A crop-spraying drone needs 800 longitudinal frame members a year, each joining two corner blocks whose shoulders are 344 mm apart and whose spigots, 24.5 wide, 34.4 high and 34 long, reach in from both ends; leads and a hose run between them. Measured from mid-length and mid-height, most things bolt on from the outer side at 12.5 mm above and below centre: M5 spigot screws at ±163, M5 battery-guide bolts at -146, M5 tank bolts at +146, and at -30 two more tank bolts in 8 mm sleeves, which the plastic tank may shift by ±3.4 mm lengthwise. Two arm clips need M4 threads in the outer side at (-92, 0), (-93.6, 11.9), (92, 0) and (93.6, -11.9), the tank's shoulder rests on top, and rotor thrust bends the member by up to 128 N m near the middle, outdoors in pesticide spray.

The spigots and the leads both call for a hollow section, so I saw the rail from 30 × 40 × 2.5 box tube in 6061-T6 and anodise it. The 25 × 35 inside leaves 0.25 to 0.3 mm a side round the spigot for epoxy.

The tank sets the main feature. At +146 plain 6 mm holes fix it. At -30 slots of 14 × 8.2 pass both walls: the sleeve slides at least (14 - 8.2) / 2 = 2.9 mm, and 0.5 mm of play in the front hole brings that to the ±3.4 needed. The sleeves also keep the bolts from crushing the hollow tube; at ±146 the spigots do that.

Those slots are the weakest section. They leave 57,400 mm⁴, so 128 N m gives 45 MPa, far below yield. Spigot screws pass only the outer wall, and 6 mm countersunk holes take M4 rivet nuts for the clips. Every hole and slot is cut from the outer side in one set-up.

The model, in CadQuery:

```python
"""Side rail."""

from math import atan2, degrees
import cadquery as cq

ARM_ANGLE = 52  # from the long axis
HINGE_ROLL, FOLD = 10, 131  # one arm of each side rises as it folds and the other dips
CLEAR = {2: 2.4, 3: 3.4, 4: 4.5, 5: 5.5, 6: 6.6}
LEAD_IN = 0.5
WALL_NUT_D = 6
TUBE_W, TUBE_H, TUBE_WALL = 30, 40, 2.5
RAIL_END = 172
BOLT_RISE = 12.5  # rail bolts above and below the cable way
TANK_BOLT_HOLE, TANK_SLOT = 6, (14, 8.2)  # the front bolts fix the tank; slots at the rear ones take its shrinkage and its growth in the sun
RAIL_SCREW_X, RAIL_BOLT_X, TANK_BOLT_X = 163, 146, -30
CLIP_X = 92
CLIP_SCREW_Z = (0, 12)
SIDES = (1, -1)


def turn(axis, angle):
    return cq.Location((0, 0, 0), axis, angle)


HINGE = turn((0, 0, 1), ARM_ANGLE) * turn((1, 0, 0), -HINGE_ROLL)  # z along the hinge pin
FOLDED = cq.Plane(HINGE * turn((0, 0, 1), FOLD))  # x along the folded arm
CLIP = cq.Location((-CLIP_X, 0, 0), (0, 1, 0), degrees(atan2(FOLDED.xDir.z, -FOLDED.xDir.x)))  # it leans with the folded arm
RAIL_SCREWS = [(sx * RAIL_SCREW_X, rise * BOLT_RISE) for sx in SIDES for rise in SIDES]
FIXED_BOLTS, SLEEVED_BOLTS, GUIDE_HOLES = ([(x, rise * BOLT_RISE) for rise in SIDES] for x in (RAIL_BOLT_X, TANK_BOLT_X, -RAIL_BOLT_X))
CLIP_SCREWS = [(sx * x, sx * z) for sx in SIDES for rise in CLIP_SCREW_Z for x, _, z in [(CLIP * cq.Location((0, 0, rise))).toTuple()[0]]]

rail = (
    cq.Workplane("YZ")
    .rect(TUBE_W, TUBE_H)
    .rect(TUBE_W - 2 * TUBE_WALL, TUBE_H - 2 * TUBE_WALL)
    .extrude(RAIL_END, both=True)
)
# from the outside face, inwards
rail = (
    rail.copyWorkplane(cq.Workplane("XZ", origin=(0, TUBE_W / 2, 0)))
    .pushPoints(RAIL_SCREWS).circle(CLEAR[5] / 2).cutBlind(TUBE_WALL)
    .pushPoints(GUIDE_HOLES).circle(CLEAR[5] / 2).cutBlind(TUBE_W)
    .pushPoints(FIXED_BOLTS).circle(TANK_BOLT_HOLE / 2).cutBlind(TUBE_W)
    .pushPoints(SLEEVED_BOLTS).slot2D(*TANK_SLOT).cutBlind(TUBE_W)
)
rail = (
    rail.copyWorkplane(cq.Workplane("ZX", origin=(0, TUBE_W / 2, 0)))
    .pushPoints([(z, x) for x, z in CLIP_SCREWS])
    .cskHole(WALL_NUT_D, WALL_NUT_D + 2 * LEAD_IN, 90, depth=TUBE_WALL)
)

result = rail
```
